Datum: carriage middle (x across, y along), slide underside (z); mm.
- Carries 80 kg on a belt slide.
- Four ball blocks: tops z 62, centres x ±58.5, y ±49, 42 wide; M5 on 32 x 32, 7 deep. The +x pair is the reference.
- Base walls: x ±84.5 outward, up to z 65.
- Belt: HTD 5M, 40 wide, pitch line z 77.85. Both ends fasten here, up to 2.2 kN each.
- Belt clamps, one at each end: 63 x 42, 8.5 high, base z 75, four M4 on 52 x 30.
- Tool plate at z 100: rows at x ±88; 8 mm dowel at y 0, M8 at y ±35 and ±70.
- Buffers on the +y face: M4 at x ±38, z 69.5.
- Sensor parts: M3 at +x side, y ±10, z 78; -y face, x 64.5, z 73.5.
- Room: 215 wide.
- Indoors; 600 a year.

One block of 6061-T6, 190 x 180, is milled to take belt, blocks and tool plate, so no joint lies between them. The body is 162 wide and sinks between the base's walls with 3.5 mm at each side. Its wings pass 6 mm above them.

The deck lies at 83 mm. Two ridges rise to 100 mm for the tool plate. They are 13.5 wide, which leaves 2.5 mm beside the M8 threads at the thinnest place.

At each end a pocket holds the clamp, with a land that holds eight belt teeth, seven in grooves and the last against its inner end: 2,200 / 8 = 275 N a tooth. The belt's tails run on into a pocket 50 x 100 that is open below and leaves 3.5 mm of deck above.

The blocks' M5 heads sink 7 mm. With 14 mm below them, a 20 mm screw reaches 6 mm into each block. Two dowel holes in the underside, at x 35, hold pins against which the reference blocks lie.

The part in FreeCAD (millimetres):

```python
"""Carriage."""

import math
import FreeCAD as App
import Part
from FreeCAD import Vector

PITCH = {3: 0.5, 4: 0.7, 5: 0.8, 6: 1, 8: 1.25}
TAP_DRILL = {3: 2.5, 4: 3.3, 5: 4.2, 6: 5, 8: 6.8}
CLEAR = {3: 3.4, 4: 4.5, 5: 5.5, 6: 6.6}
COUNTERBORE = {4: 7.5, 5: 9.5, 6: 11}
RUN_OUT = 3  # pitches of drilled hole under a blind thread
LEAD_IN = 0.3
REAM_STOCK, REAM_RUN_OUT = 0.2, 1
DOWEL_D = 5
DOWEL_HOLE = 6.5
DOWEL_SEAT = DOWEL_D - 0.02  # P7 where a dowel is pressed in, H7 in the piece that it locates
SEAT_Z = 34
RAIL_X = 58.5
BLOCK_W = 42
BLOCK_H = 28
BLOCK_HOLES = 32
BLOCK_Y = 49
SHAFT_Z = 50
BELT_PITCH = 5
BELT_W = 40
BELT_LAND = 0.57
DRIVE_TEETH = 35
DRIVE_R = DRIVE_TEETH * BELT_PITCH / math.tau
TOOTH_GAP_W = 3.2
TOOTH_GAP_DEEP = 2.2
BRACKET_X = 38
BUFFER_THREAD = 12
CARRIAGE_W, CARRIAGE_L = 190, 180
UNDER_Z, WING_Z, DECK_Z, TOP_Z = SEAT_Z + BLOCK_H, 71, 83, 100
UNDER_X, RIDGE_X = 81, 81.5
DATUM_X = RAIL_X - BLOCK_W / 2 - DOWEL_D / 2  # two dowels, which the blocks of the first rail lie against
BLOCK_SCREW_SINK = 7
TOOL_X, TOOL_PITCH, TOOL_THREAD, TOOL_DOWEL, TOOL_DOWEL_DEEP = 88, 35, 16, 8, 12
FLAG_HOLES_Y, FLAG_HOLE_Z, FLAG_THREAD = (-10, 10), 78, 7
TARGET_X = 64.5
TARGET_Z = 73.5
BUFFER_Z = 69.5
CLAMP_W, CLAMP_L, CLAMP_R, CLAMP_PLAY = 63, 42, 3, 0.5
CLAMP_Z = (75, 83.5)
CLAMP_HOLES = (52, 30)
CLAMP_THREAD = 9.5
CLAMP_Y = CARRIAGE_L / 2 - CLAMP_L / 2
BELT_Z = SHAFT_Z + DRIVE_R  # the upper run's pitch line
GRIP_TEETH, GRIP_L = 8, 37  # as many teeth as a stock 5M clamp plate of this length takes; the last bears on the land's end
GRIP_GAP_R, GRIP_EDGE, GRIP_RUN_OUT = 1.5, 0.4, 3  # the gaps have the pulleys' sizes, with edges broken for the teeth's roots
GRIP_Y = [CARRIAGE_L / 2 - (k + 0.5) * BELT_PITCH for k in range(GRIP_TEETH)]
TAIL_POCKET, TAIL_POCKET_R, TAIL_POCKET_Z = (50, 100), 4.5, 79.5  # room under the deck for the belt's two tails
SIDES = (-1, 1)
BLOCKS = [(s * RAIL_X, e * BLOCK_Y) for s in SIDES for e in SIDES]
BLOCK_SCREWS = [(x + s * BLOCK_HOLES / 2, y + e * BLOCK_HOLES / 2) for x, y in BLOCKS for s in SIDES for e in SIDES]
CLAMP_SCREWS = [(s * CLAMP_HOLES[0] / 2, end * CLAMP_Y + e * CLAMP_HOLES[1] / 2) for end in SIDES for s in SIDES for e in SIDES]
TOOL_SCREWS = [(s * TOOL_X, k * TOOL_PITCH) for s in SIDES for k in (-2, -1, 1, 2)]
BUFFERS = [(s * BRACKET_X, BUFFER_Z) for s in SIDES]
TOOL_DOWELS = [(s * TOOL_X, 0) for s in SIDES]
DATUM_DOWELS = [(DATUM_X, e * BLOCK_Y) for e in SIDES]
DOWN = Vector(0, 0, -1)
UP = Vector(0, 0, 1)


def tapped(d, depth, point, into):
    return [
        Part.makeCylinder(d / 2, depth, point, into),
        Part.makeCylinder(TAP_DRILL[d] / 2, depth + RUN_OUT * PITCH[d], point, into),
    ]


def counterbored(d, sink, depth, point, into):
    return [
        Part.makeCylinder(COUNTERBORE[d] / 2, sink, point, into),
        Part.makeCylinder(CLEAR[d] / 2, depth, point, into),
    ]


def reamed(d, depth, point, into):
    return [
        Part.makeCylinder((round(d) - REAM_STOCK) / 2, depth + REAM_RUN_OUT, point, into),
        Part.makeCylinder(d / 2, depth, point, into),
        Part.makeCone(d / 2 + LEAD_IN, d / 2, LEAD_IN, point, into),
    ]


def both_sides(half):
    """An outline from its right half."""
    return half + [(-x, *rest) for x, *rest in reversed(half)]


def rounded_box(width, length, height, corner, y, z):
    """A box with round upright edges, centred on (0, y), that stands on z."""
    box = Part.makeBox(width, length, height, Vector(-width / 2, y - length / 2, z))
    upright = [e for e in box.Edges if abs(e.CenterOfMass.z - z - height / 2) < 1e-3]
    return box.makeFillet(corner, upright)


def tooth_gap():
    """A gap for a tooth of the belt, across the carriage, with the land's top at z = 0."""
    reach = BELT_W / 2 + GRIP_RUN_OUT
    w, r, deep = TOOTH_GAP_W / 2, GRIP_GAP_R, TOOTH_GAP_DEEP
    mouth = w + GRIP_EDGE
    bend = r * math.sqrt(0.5)

    def at(y, z):
        return Vector(-reach, y, z)

    upper = Part.makePolygon([
        at(-w, r - deep), at(-w, -GRIP_EDGE), at(-mouth, 0), at(0, mouth),
        at(mouth, 0), at(w, -GRIP_EDGE), at(w, r - deep),
    ])
    root = [
        Part.Arc(at(w, r - deep), at(w - r + bend, r - deep - bend), at(w - r, -deep)).toShape(),
        Part.LineSegment(at(w - r, -deep), at(r - w, -deep)).toShape(),
        Part.Arc(at(r - w, -deep), at(r - w - bend, r - deep - bend), at(-w, r - deep)).toShape(),
    ]
    return Part.Face(Part.Wire(upper.Edges + root)).extrude(Vector(2 * reach, 0, 0))


CARRIAGE_SECTION = both_sides([(UNDER_X, UNDER_Z), (UNDER_X, WING_Z), (CARRIAGE_W / 2, WING_Z), (CARRIAGE_W / 2, TOP_Z), (RIDGE_X, TOP_Z), (RIDGE_X, DECK_Z)])
GRIP_Z = BELT_Z - BELT_LAND
CLAMP_POCKET = (CLAMP_W + 2 * CLAMP_PLAY, CLAMP_L + CLAMP_PLAY, CLAMP_R + CLAMP_PLAY)  # width, length, corner radius

width, length, corner = CLAMP_POCKET
section = [Vector(x, -CARRIAGE_L / 2, z) for x, z in CARRIAGE_SECTION]
carriage = Part.Face(Part.makePolygon(section + section[:1])).extrude(Vector(0, CARRIAGE_L, 0))
carriage = carriage.cut([
    rounded_box(width, 2 * length, DECK_Z - CLAMP_Z[0], corner, e * CARRIAGE_L / 2, CLAMP_Z[0]) for e in SIDES
])

# the lands that the belt lies on, between the clamps' legs
lands = [
    Part.makeBox(BELT_W, GRIP_L, GRIP_Z - CLAMP_Z[0], Vector(-BELT_W / 2, y, CLAMP_Z[0]))
    for y in (-CARRIAGE_L / 2, CARRIAGE_L / 2 - GRIP_L)
]
carriage = carriage.fuse(lands).removeSplitter()
carriage = carriage.cut(rounded_box(*TAIL_POCKET, TAIL_POCKET_Z, TAIL_POCKET_R, 0, 0))

# gaps for the belt's teeth, run out into the trenches
gap = tooth_gap()
carriage = carriage.cut([gap.translated(Vector(0, e * y, GRIP_Z)) for e in SIDES for y in GRIP_Y])

holes = []
for x, y in BLOCK_SCREWS:
    holes += counterbored(5, BLOCK_SCREW_SINK, DECK_Z - UNDER_Z, Vector(x, y, DECK_Z), DOWN)
for x, y in CLAMP_SCREWS:
    holes += tapped(4, CLAMP_THREAD, Vector(x, y, CLAMP_Z[0]), DOWN)
for x, y in TOOL_SCREWS:
    holes += tapped(8, TOOL_THREAD, Vector(x, y, TOP_Z), DOWN)
for x, y in TOOL_DOWELS:
    holes += reamed(TOOL_DOWEL, TOOL_DOWEL_DEEP, Vector(x, y, TOP_Z), DOWN)
for x, y in DATUM_DOWELS:
    holes += reamed(DOWEL_SEAT, DOWEL_HOLE, Vector(x, y, UNDER_Z), UP)
for y in FLAG_HOLES_Y:
    holes += tapped(3, FLAG_THREAD, Vector(CARRIAGE_W / 2, y, FLAG_HOLE_Z), Vector(-1, 0, 0))
holes += tapped(3, FLAG_THREAD, Vector(TARGET_X, -CARRIAGE_L / 2, TARGET_Z), Vector(0, 1, 0))
for x, z in BUFFERS:
    holes += tapped(4, BUFFER_THREAD, Vector(x, CARRIAGE_L / 2, z), Vector(0, -1, 0))

result = carriage.cut(holes).removeSplitter()
Part.show(result)
```
